This housing surrounds the encoder on the rear wall of a robot motor and keeps out oil mist and dust, 2,000 a year. Measured from its front face, it centres on a 109.95 mm register that reaches 3.2 mm into it, encloses a 94 mm round board and wiring that reaches 42 mm back, and is clamped with a rear cover by four long M4 screws, 61.1 mm from the axis, the first 27.8 degrees below horizontal on the right, seen from the rear, and the rest at right angles. The cover centres in the housing on four lugs, 106.4 mm across, that reach 2.2 mm in; a peg on it enters as far under the receptacle's seat, up to 59 mm above the axis. On top, centred at 25.2 mm, it carries a cable receptacle with a 38.1 mm square flange, a 27 mm body, four M3 screws on a 29.4 mm square and solder cups that reach 12.2 mm below the housing's seat; gaskets seal all three joints.

Thin walls, a shaped outline and 2,000 a year suit die casting in aluminium A380. Only the sealing faces, the register and the receptacle's holes are machined.

The length is 45 mm, 3 mm more than the wiring needs. The outline is a 118 mm circle with four flats 120 mm apart. Inside, one corner of each flat stays solid for a long screw, so the screws lie outside the sealed room. Their holes are cored from both ends and are narrowest, 4.5 mm, in the middle.

The receptacle's seat is 67.5 mm above the axis. The solder cups then end 8 mm above the board's edge, which leaves room for the wires. The roof there is over 6 mm thick to hold the M3 threads, and it makes a heavy spot in the casting. The M3 holes run through it into the sealed room, so their screws are set in locking compound, which also seals the threads.

Most walls are 3.5 mm or more, with 1 degree of draft outside and 1.5 inside. A 110 mm bore, 4 mm deep, fits the register.

The model, in CadQuery:

```python
"""Encoder housing."""

import math
import cadquery as cq

DRAFT, CORE_DRAFT = 1, 1.5
DIE_STOCK = 0.5
GASKET = 0.8
CLEARANCE = {3: 3.4, 4: 4.5, 5: 5.5, 6: 6.6, 8: 9}
FLANGE_LENGTH = 20
FRAME_LENGTH = 166
BRACKET_AT = FLANGE_LENGTH + FRAME_LENGTH
BRACKET_LENGTH = 38
BRACKET_END = BRACKET_AT + BRACKET_LENGTH
REGISTER_D = 110
REGISTER_HEIGHT = 4
HOUSING_AT, HOUSING_LENGTH = BRACKET_END + GASKET, 45
HOUSING_SIDE, HOUSING_PAD, HOUSING_R, HOUSING_BOSS, HOUSING_TOP = 120, 68.6, 59, 41, 67.5
HOUSING_WALL, HOUSING_INNER_R, HOUSING_ROOF, HOUSING_LUG = 3.5, 54.6, 61.5, 22
COVER_SCREW = (54, -28.5)
COVER_THREAD = 4
SIGNAL_SHELL = dict(side=38.1, pitch=29.4, thread=31.8, bore=27.5, rear=27, height=22)  # MS3102A20-29P, 1 1/4-18 UNEF
SIGNAL_AT, SIGNAL_HOLE, SHELL_THREAD = 250, 28, 3


def lean(height, angle=DRAFT):
    return height * math.tan(math.radians(angle))


def cross(side, pad, radius, inner, outer, boss):
    """A circle with four flat pads; boss (width, height) stands on the upper one."""
    width, height = boss
    return (
        cq.Sketch()
        .circle(radius)
        .rect(side, pad)
        .rect(pad, side)
        .push([(0, height / 2)])
        .rect(width, height)
        .reset()
        .clean()
        .vertices()
        .filter(lambda v: abs(math.hypot(v.X, v.Y) - radius) < 0.01)
        .fillet(inner)
        .reset()
        .vertices()
        .filter(lambda v: math.hypot(v.X, v.Y) > radius + 2)
        .fillet(outer)
        .reset()
    )


def housing_outside(top):
    return cross(HOUSING_SIDE, HOUSING_PAD, HOUSING_R, 1.5, 2, (HOUSING_BOSS, top))


def housing_inside():
    """The room in the housing; one corner of each pad stays full for a screw."""
    reach = HOUSING_SIDE / 2 - HOUSING_WALL
    width = HOUSING_LUG + HOUSING_PAD / 2 - HOUSING_WALL
    pad = cq.Location((reach / 2, width / 2 - HOUSING_LUG, 0))
    return (
        cq.Sketch()
        .circle(HOUSING_INNER_R)
        .push([cq.Location((0, 0, 0), (0, 0, 1), angle) * pad for angle in (0, 90, 180, 270)])
        .rect(reach, width)
        .reset()
        .push([(0, HOUSING_ROOF / 2)])
        .rect(HOUSING_BOSS - 5, HOUSING_ROOF)
        .reset()
        .clean()
        .vertices()
        .fillet(1.6)
        .reset()
    )


def housing_casting():
    """The housing as it leaves the die, parted at its front."""
    length = HOUSING_LENGTH + 2 * DIE_STOCK
    front = cq.Workplane("XY", origin=(0, 0, -DIE_STOCK))
    outside = front.placeSketch(housing_outside(HOUSING_TOP + DIE_STOCK + lean(length))).extrude(length, taper=DRAFT)
    inside = front.placeSketch(housing_inside()).extrude(length, taper=CORE_DRAFT, combine=False)

    # cored from both ends
    r = CLEARANCE[COVER_THREAD] / 2
    mouth = r + lean(HOUSING_LENGTH / 2, 2)
    core = (
        cq.Workplane("XZ")
        .polyline([(0, 0), (mouth, 0), (r, HOUSING_LENGTH / 2), (mouth, HOUSING_LENGTH), (0, HOUSING_LENGTH)])
        .close()
        .revolve(360, (0, 0, 0), (0, 1, 0))
        .val()
    )
    cores = (
        cq.Workplane("XY")
        .polarArray(math.hypot(*COVER_SCREW), math.degrees(math.atan2(COVER_SCREW[1], COVER_SCREW[0])), 360, 4)
        .eachpoint(lambda loc: core.moved(loc))
    )
    return outside.cut(inside).cut(cores)


middle = SIGNAL_AT - HOUSING_AT

# both ends and the receptacle's seat are faced
faced = (
    cq.Workplane("XY")
    .box(2 * HOUSING_SIDE, 2 * HOUSING_SIDE, HOUSING_LENGTH, centered=(True, True, False))
    .translate((0, HOUSING_TOP - HOUSING_SIDE, 0))
)
register = cq.Workplane("XY").circle(REGISTER_D / 2).extrude(REGISTER_HEIGHT)

# the XZ plane looks down from the seat
seat = cq.Workplane("XZ", origin=(0, HOUSING_TOP, middle))
signal_hole = seat.circle(SIGNAL_HOLE / 2).extrude(10)
shell_holes = (
    seat.rarray(SIGNAL_SHELL["pitch"], SIGNAL_SHELL["pitch"], 2, 2)
    .circle(SHELL_THREAD / 2)
    .extrude(10)
)

result = housing_casting().intersect(faced).cut(register).cut(signal_hole).cut(shell_holes)
```
